A 56 kg robot arm that carries 6 kg must stand firmly on a bar counter, which may be drilled and reached from below, and its footing has a circle of 400 mm to fit in. From the arm's upright axis, with x to the rear, the arm's foot is 216 mm square, takes four M10 screws on a 160 mm square and has 6 mm locating holes at (-52, -94) and (52, 94); a loose box cover slides on from the front, with inner faces at x = -110 and y = ±114 mm, and needs locating too. Moments reach 450 N m in any direction, drinks get spilled, and 5,000 are wanted each year.

Arm, load and plinth weigh 74 kg, which would need a radius of 450 / (74 × 9.81) = 0.62 m to stand unbolted. The plinth has to be bolted down.

It is a laser-cut disc of S235, 360 by 15 mm, about 12 kg. Fifteen millimetres gives the M10 threads one and a half diameters. Four M12 threads take bolts from under the counter, so no heads show; in a sideways tilt the far pair pulls about 450 / (0.25 + 0.27) = 0.9 kN each.

One reamed 6 mm hole takes a round pin for the foot. The other is 4 mm, for the shank of a diamond pin, so hole spacing cannot bind.

Four more 6 mm holes hold pins just inside the cover's walls, with 0.3 mm of play at the sides. Both rims are chamfered 0.5 mm and the disc is painted.

CAD program (FreeCAD, mm):

```python
"""Plinth."""

import FreeCAD as App
import Part
from FreeCAD import Vector

PLINTH_D, PLINTH_T, PLINTH_EDGE = 360, 15, 0.5
CENTRE = (0, 0)


def corners(u, v, centre=CENTRE):
    return [(centre[0] + a * u, centre[1] + b * v) for a, b in ((1, 1), (-1, 1), (-1, -1), (1, -1))]


FOOT_BOLTS, FOOT_PINS = corners(80, 80), [(-52, -94), (52, 94)]
DIAMOND_SHANK = (4, 6)
SHROUD_X = (-116, 186)
SHROUD_HALF = 120
SHROUD_T = 6
SHROUD_PINS = [(x, s * (SHROUD_HALF - SHROUD_T - 3.3)) for x in (SHROUD_X[0] + SHROUD_T + 3, 120) for s in (1, -1)]
ANCHORS = [(-104, -70), (-104, 70), (130, -92), (130, 92)]

# Through holes: diameter, spots
PLINTH_CUTS = [
    (10, FOOT_BOLTS),  # foot bolts
    (6, FOOT_PINS[:1] + SHROUD_PINS),  # foot and shroud pins
    (DIAMOND_SHANK[0], FOOT_PINS[1:]),  # diamond pin
    (12, ANCHORS),  # anchors
]

part = Part.makeCylinder(PLINTH_D / 2, PLINTH_T)
part = part.makeChamfer(PLINTH_EDGE, [e for e in part.Edges if isinstance(e.Curve, Part.Circle)])

holes = [Part.makeCylinder(d / 2, PLINTH_T + 2, Vector(x, y, -1)) for d, spots in PLINTH_CUTS for x, y in spots]
result = part.cut(holes)
Part.show(result)
```
